Left-hand propeller for the port thrusters of a small underwater vehicle. It must work equally well ahead and astern.

- Duty: about 85 N at standstill, from 1.35 N m at 1,300 rpm.
- Clear radius round the axis: 95 mm.

Sizes along the shaft, from the pod's flat nose (46 mm across):
- Shaft 10 mm in diameter. A thrust washer, 22 mm across, has its top at 3.5 mm.
- A 3 × 24 mm cross pin at 6.5 mm turns the propeller.
- At 40.3 mm the shaft steps down to an M8 thread. Nut and washer must clamp the propeller, then stop on that step.
- A spinner of 38 mm diameter follows.

Sea and fresh water, with weed and grit. Two per vehicle, 24 a year.

Twisted blades are slow to mill, and 24 a year will not pay for a mould. Printing in PA12 powder makes them in one piece with the hub.

Three blades reach 168 mm diameter, 11 mm inside the clear radius. The pitch is 95 mm. The section is the same on both faces and both edges, so astern equals ahead. Blades thin from 7 mm inside the hub to 1.8 mm at the tip, with edges about 1.2 mm thick.

One blade's 28 N acts some 37 mm out from the hub, about 1.05 N m. Even counted as a diamond of 33 × 6.6 mm, the root sees under 18 MPa.

The hub tapers from 44 to 38 mm, to meet the spinner. It ends at 40.5 mm, 0.2 beyond the shaft's step, so the nut squeezes the nylon by a fixed amount and no further. Its 16 mm washer then presses with about 4 kN, some 35 MPa on the nylon under it, against PA12's strength of about 48. That eases as the nylon creeps, but the nut stays tight on the step. Printing alone holds only about ±0.3 mm, which could leave the hub 0.1 mm loose or squeeze it by 0.5 mm, enough to crush it under the washer. The top face must therefore be printed 0.5 mm over the program's size, and turned down to 37 ± 0.05 mm above the thrust washer's seat. A slot open toward the pod drops over the pin, which only turns the hub; thrust washer and nut take the thrust.

CAD program (build123d, mm):

```python
"""Left propeller."""

import math
from build123d import *

SHAFT_D = 10
HUB_Z = 1.5
HUB_TOP = 40.5
HUB_D = 44
HUB_TOP_D = 38
THRUST_WASHER = (10.1, 22, 2)
PIN_Z = 6.5
PROPELLER_PITCH, BLADE_Z, BLADES, BLADE_EDGE = 95, 23, 3, 0.6  # about 85 N and 1.35 N m at 1300 rpm
BLADE = [(17, 28, 7), (30, 41, 6), (44, 58, 5), (58, 68, 4), (68, 61, 3.2), (76, 46, 2.6), (81, 28, 2.2), (84, 10, 1.8)]  # radius, chord, thickness


def section(*corners):
    """Half of a turned piece, as (r, z), (r, z, "C", chamfer) or (r, z, "R", radius)."""
    with BuildSketch(Plane.XZ) as half:
        Polygon(*[corner[:2] for corner in corners], align=None)
        for r, z, how, size in (corner for corner in corners if len(corner) == 4):
            (chamfer if how == "C" else fillet)(half.vertices().sort_by_distance((r, z, 0))[0], size)
    return half.sketch


def disc(d, z0, z1, bore=0, mode=Mode.ADD):
    revolve(section((bore / 2, z0), (d / 2, z0), (d / 2, z1), (bore / 2, z1)), Axis.Z, mode=mode)


def foil(chord, thick):
    """A blade's section, the same ahead and astern, with round edges."""
    x, y = chord / 2 - BLADE_EDGE, BLADE_EDGE
    points = [(x, -y), (chord / 2, 0), (x, y), (0, thick / 2), (-x, y), (-chord / 2, 0), (-x, -y), (0, -thick / 2), (x, -y)]
    return Face(Wire([Edge.make_three_point_arc(*points[k:k + 3]) for k in (0, 2, 4, 6)]))


hand = -1

with BuildPart() as screw:
    revolve(section((0, HUB_Z), (HUB_D / 2, HUB_Z, "C", 0.5), (HUB_D / 2, BLADE_Z + 4, "R", 60), (HUB_TOP_D / 2, HUB_TOP), (0, HUB_TOP)), Axis.Z)
    with BuildPart(mode=Mode.PRIVATE) as blade:
        for r, chord, thick in BLADE:
            with BuildSketch(Plane.YZ.offset(r)):
                with Locations(Location((0, BLADE_Z), hand * math.degrees(math.atan(PROPELLER_PITCH / (2 * math.pi * r))))):
                    add(foil(chord, thick))
        loft()
    with PolarLocations(0, BLADES):
        add(blade.part)
    disc(SHAFT_D + 0.2, 0, HUB_TOP, mode=Mode.SUBTRACT)
    disc(THRUST_WASHER[1] + 0.6, 0, HUB_Z + THRUST_WASHER[2], mode=Mode.SUBTRACT)
    with BuildSketch(Plane.XZ):  # slot for the drive pin, which only turns it
        with Locations((0, PIN_Z + 2.5)):
            Rectangle(3.2, PIN_Z + 2.5, align=(Align.CENTER, Align.MAX))
    extrude(amount=13, both=True, mode=Mode.SUBTRACT)

result = screw.part
```
